A toy robot's wheel drive needs its third-shaft gear, two a robot and 200,000 a year, running in grease on a fixed 2 mm steel pin at up to about 1,150 rpm and reversing all the time. Heights count from the gear case's datum floor: a nylon 12-tooth pinion of module 0.5 drives it at 13 mm centres between 5.3 and 9.2 mm, and it drives a nylon 48-tooth wheel at 15 mm centres between 9.6 and 12.6 mm, at 3.33 to 1 and 4 to 1, with pinions shifted out by 0.3 module and wheels in by as much. The case's boss ends at 5.6 mm and the cover begins at 13.3 mm, the 48-tooth wheel's hub is 7.4 mm across, and a stalled motor puts 0.029 N m on this gear.

The ratios and centres call for 40 teeth on the driven side and 12 on the driving side. I mould both in one piece of acetal: it runs well on a steel pin, and against nylon teeth it isn't plastic on its own kind. The 2.12 mm bore turns freely on the pin.

The small teeth carry the load. At stall, 0.029 N m on a 3 mm pitch radius is 9.7 N; over 3 mm of face, with a form factor of about 0.3, that bends the teeth with some 22 N/mm². The outward shift of 0.3 also keeps the 12 teeth from being undercut.

The large wheel is 3 mm wide, but its web is only 1.3 mm thick, and the rim under the teeth 1.4 mm, so that it cools evenly and stays round. Its tips clear the next wheel's hub by about 1 mm. The whole gear reaches from 5.8 to 13 mm, which leaves 0.5 mm of end play. All teeth lie in one half of the mould, so that both rows stay concentric.

The model, in CadQuery:

```python
"""Second gear."""

import math
import cadquery as cq

LEAD_IN = 0.3
MODULE, PINION_TEETH, WHEEL_TEETH, SHIFT, BACKLASH = 0.5, 12, (36, 40, 48), 0.3, 0.14
GEAR_W, GEAR_LEVELS, GEAR_WEB = 3, (2.3, 5.8, 9.6), 1.3
PIN_D = 2


def tan(degrees):
    return math.tan(math.radians(degrees))


def polar(r, degrees):
    return r * math.cos(math.radians(degrees)), r * math.sin(math.radians(degrees))


def teeth(count, z, height):
    """Involute teeth of 20 degrees; pinions are shifted out and wheels in."""
    shift, addendum = (SHIFT, 0.9) if count == PINION_TEETH else (-SHIFT, 1)
    pitch = MODULE * count / 2
    base, root, tip = pitch * math.cos(math.radians(20)), pitch + MODULE * (shift - 1.25), pitch + MODULE * (shift + addendum)
    involute = lambda r: math.degrees(math.tan(a := math.acos(min(base / r, 1))) - a)
    half = math.degrees((MODULE * (math.pi / 2 + 2 * shift * tan(20)) - BACKLASH / 2) / (2 * pitch)) + involute(pitch)
    radii = [base + (tip - base) * t for t in (0, 0.35, 1)]
    flank = [(root, half)] + [(r, half - involute(r)) for r in radii]

    outline = cq.Workplane("XY", origin=(0, 0, z)).moveTo(*polar(root, -half))
    for k in range(count):
        turn = 360 * k / count
        rise = [polar(r, turn - a) for r, a in flank]
        fall = [polar(r, turn + a) for r, a in reversed(flank)]
        outline = (
            outline.lineTo(*rise[1])
            .spline(rise[2:], includeCurrent=True)
            .lineTo(*fall[0])
            .spline(fall[1:3], includeCurrent=True)
            .lineTo(*fall[3])
            .lineTo(*polar(root, turn + 360 / count - half))
        )
    return outline.close().extrude(height)


def gear_wheel(stage, hub_r):
    """A toothed rim on a thin web."""
    level = GEAR_LEVELS[stage]
    recess = (
        cq.Workplane("XY", origin=(0, 0, level + GEAR_WEB))
        .circle(MODULE * (WHEEL_TEETH[stage] / 2 - 1.55) - 1.4)
        .circle(hub_r)
        .extrude(GEAR_W)
    )
    return teeth(WHEEL_TEETH[stage], level, GEAR_W).cut(recess)


stage = 1

pinion = teeth(PINION_TEETH, GEAR_LEVELS[stage] + GEAR_W, GEAR_LEVELS[stage + 1] - GEAR_LEVELS[stage] + 0.4)
bore = cq.Workplane("XY").circle(PIN_D / 2 + 0.06).extrude(40)

result = (
    gear_wheel(stage, 3.7)
    .union(pinion)
    .cut(bore)
    .faces("<Z")
    .edges("%CIRCLE")
    .chamfer(LEAD_IN)
)
```
